- Stops an operator from loading a wafer cassette the wrong way round. One stands on each of two cassette stages, so 24 a year.
- Datum: the middle of the stage's top; x along the cassette, z up. The stage is PVC.
- Cassette the right way round: a crossbar at x -101.6 to -93.6, its underside at z 103.
- Cassette turned round: an end wall comes to the same x, with its underside at z 85.
- A sensor under the cassette's mid-length reports it as seated; its face is 1 below a seated cassette.
- A lifting comb rises through the stage as far out as x -90; its window ends at x -93.
- Guides on the stage hold the seated cassette's ends with 0.3 of play; they leave a gap of 80 across, centred on y 0.
- Load: a full cassette of 2.7 kg, set down by hand.
- Clean air in a cabinet with an acid bath.

The cassette's two ends differ at this place: a crossbar at 103 or a wall that reaches down to 85. A post whose top lies between those heights tells them apart.

- **Height 101:** it ends 2 under the crossbar, so it never lifts a cassette that is set down correctly. A reversed one lands on it 16 above its seat. Even if the far end drops, the cassette stays about 8 up at mid-length, so the sensor must be set to a shorter reach.
- **Place:** from x -94 to -114. That is 4 clear of the rising comb, and still under 7.6 of the wall's 8 mm while the cassette is level. When the far end drops, the cassette tilts by 4.6° and the wall moves up to 7.4 inward before the far guide stops it, so barely 0.2 of it stays on the post. If it slips off, it jams between the post and the guide at the far end, still about 8 up at mid-length.
- **Section 20 x 30:** it stands within the 80 gap. The whole cassette on the level contact gives 26 N/(7.6 × 30 mm²) = 0.1 MPa. Tilted, half of it gives 13 N/(0.2 × 30 mm²) = 2 MPa. PVC yields at about 50 MPa, so strength doesn't matter.
- **Making:** a sawn length of PVC bar, welded to the PVC stage. It has no holes and no screws to work loose beside the wafers.

The part in CadQuery (millimetres):

```python
"""Key post, drawn from the floor: the stage's top lies at z 900.
Ends 2 under the cassette's crossbar (H-bar); a cassette that is turned round lands on it with its end wall, 16 above its seat."""

import cadquery as cq

CASSETTE_DROP = 115
H_BAR = 24
STAGE_Z = 900
LOAD_Z = STAGE_Z + CASSETTE_DROP
KEY_POST_X, KEY_POST_W = (-114, -94), 30

x = KEY_POST_X
z = (STAGE_Z, LOAD_Z - H_BAR / 2 - 2)

result = (
    cq.Workplane("XY", origin=(x[0], 0, z[0]))
    .box(x[1] - x[0], KEY_POST_W, z[1] - z[0], centered=(False, True, False))
)
```
